Please design the facing for the fins of a small twin-boom drone. Each fin is 9 mm foam board with four lightening windows, and one facing on each side closes them and stiffens the fin. We need 1,200 a year.

Datum: the front bracket boss, y aft, z up, in mm.
- Bosses, 6 mm across: (0, 0) and (64, 0).
- Tailplane tenon: y -8.5 to 86.5, z 19 to 25.
- Slot through the foam, to stay open, 3.5 wide, between centres (12, -2) and (52, -2).
- Windows, their corners rounded to 4 mm: (-73, 46) (-27, 46) (-74, 148) (-113, 148); (-20, 46) (30, 47) (-32, 148) (-67, 148); (37, 47) (92, 47) (-19, 138); (96, 40) (96, 2) (125, 19).
- Foam edge: (90, -18) (157, 16) (-25, 166) (-130, 166) (-87, 56). Between the last point and the first, the foam runs on forward as the boom.

A side gust puts 10 N on the fin, 50 mm above the tenon. It flies in sun and rain, and weight at the tail counts double.

The two facings work as a pair, 9 mm apart. The weakest section runs through the middle of the tenon's slot. There the gust makes 10 N × 53 mm = 530 N mm, so each facing carries about 59 N. It is some 186 mm wide there, and the slot takes 102 mm of that, which leaves 84 mm. Polyester film of 0.05 mm then sees 59 / 4.2 = 14 MPa in tension, which is little for PET. The film on the compressed side will wrinkle over the windows, and there the foam bars between them take over.

I run the outline at least 4 mm past every window, for a glue land, and keep it inside the foam's edge. The corners have a 6 mm radius, so that they do not lift.

The openings are a 6.2 mm high slot for the tenon, two 6.5 mm holes for the bosses and the 3.5 mm slot. The shape is symmetric through its thickness, so one laser-cut piece fits either face of either fin.

The part in build123d (millimetres):

```python
"""Fin skin. One on each face of a fin; the pair carries its side load.

x runs aft and y up; the front bracket boss, the brief's datum, lies at (582, 60).
"""

from build123d import *

SIDES = (1, -1)  # rear boss, front boss
FIT = 0.1  # play round the tenon, a side
FIN_SKIN_T = 0.05
FIN_SKIN = [(554, 52), (670, 52), (716, 78), (553, 212), (463, 212), (505, 103)]
FIN_SLOTS, FIN_SLOT_W = [((594, 58), (634, 58)), ((482, 219), (504, 219))], 3.5
TAIL_Z = 85
TAIL_T = 16
TAIL_LOW = TAIL_Z - TAIL_T
TENON_Y, TENON_T = (570, 672), 6
BRACKET_Y = 614
BRACKET_PITCH = 64
BRACKET_DROP = 9
SPACER_HOLE = 6.5


def flat_piece(plan, thickness):
    with BuildPart() as piece:
        with BuildSketch():
            add(plan)
        extrude(amount=thickness)
    return piece.part


def rounded(points, radius):
    with BuildSketch() as plan:
        Polygon(*points, align=None)
        fillet(plan.vertices(), radius)
    return plan.sketch


def slot_plan(start, end, width):
    with BuildSketch() as plan:
        SlotCenterPoint(tuple((Vector(start) + Vector(end)) / 2)[:2], end, width)
    return plan.sketch


def fin_mortise():
    z = TAIL_Z - TENON_T / 2
    return slot_plan((TENON_Y[0] + TENON_T / 2, z), (TENON_Y[1] - TENON_T / 2, z), TENON_T + 2 * FIT)


FIN_SCREWS = [(BRACKET_Y + s * BRACKET_PITCH / 2, TAIL_LOW - BRACKET_DROP) for s in SIDES]

with BuildSketch() as plan:
    add(rounded(FIN_SKIN, 6))
    add([fin_mortise(), slot_plan(*FIN_SLOTS[0], FIN_SLOT_W)], mode=Mode.SUBTRACT)
    with Locations(*FIN_SCREWS):
        Circle(SPACER_HOLE / 2, mode=Mode.SUBTRACT)

result = flat_piece(plan.sketch, FIN_SKIN_T)
```
